Speed controllers ride on a drone's arms, one above and one below each tube, and each needs a seat. The tube is 40 mm across. The controller is a flat-bottomed box, 108 mm along the tube by 44 mm across, 220 g, and its base lies 25 mm from the tube's axis. Two cable ties 4.8 mm wide go round both controllers and the tube, 35 mm inboard and 25 mm outboard of the controller's middle, and press the seats on. Double-sided tape holds both faces of the seat. The controller gets warm, and the arm shakes and gets wet. The seat has to stay within the controller's outline. 960 a year.

960 a year of one small shape pays for a simple two-part mould. Glass-filled nylon stays stiff next to a warm controller.

One face is a hollow that fits the tube over about a quarter of its round, so the seat can't rock. The other is flat, 80 by 32 mm. It reaches past both ties, so they press the controller onto the seat and don't bend it over an end.

Solid, the block would be thick at its sides and thin over the tube, and would sink and warp as it cooled. So four cells are cored out from the flat side, leaving a 2 mm rim, 1.5 mm ribs and about 2 mm over the tube. The rim and ribs still give the tape a level seat.

Walls have 1 degree of draft, and the mould parts at the flat face, so it needs no slides.

The part in CadQuery (millimetres):

```python
"""Controller saddle. Lies on the tube, whose axis is x; its rim and ribs give the speed controller a flat seat."""

import cadquery as cq

DRAFT = 1
TUBE_D = 40
ESC_Z = 25
SADDLE_L, SADDLE_W, SADDLE_H, SADDLE_T, SADDLE_CELLS = 80, 32, 11, 2, 4


def tube(radius):
    """A round bar along the tube's axis, longer than the saddle."""
    return cq.Workplane("YZ").circle(radius).extrude(SADDLE_L, both=True)


def saddle_body():
    """The saddle before it is cored out."""
    outline = cq.Sketch().rect(SADDLE_L, SADDLE_W).vertices().fillet(3)
    return (
        cq.Workplane("XY", origin=(0, 0, ESC_Z))
        .placeSketch(outline)
        .extrude(-SADDLE_H, taper=DRAFT)
        .cut(tube(TUBE_D / 2 + 0.05))
    )


body, pitch = saddle_body(), (SADDLE_L - SADDLE_T - 0.5) / SADDLE_CELLS
cell_outlines = (
    cq.Sketch()
    .rarray(pitch, 1, SADDLE_CELLS, 1)
    .rect(pitch - SADDLE_T + 0.5, SADDLE_W - 2 * SADDLE_T)
    .reset()
    .vertices()
    .fillet(1.5)
)
cells = (
    cq.Workplane("XY", origin=(0, 0, ESC_Z))
    .placeSketch(cell_outlines)
    .extrude(SADDLE_T - SADDLE_H, taper=DRAFT)
    .cut(tube(TUBE_D / 2 + SADDLE_T))
    .edges()
    .filter(lambda e: e.BoundingBox().zmax < ESC_Z - 1)
    .fillet(0.6)
)

result = body.cut(cells)
```
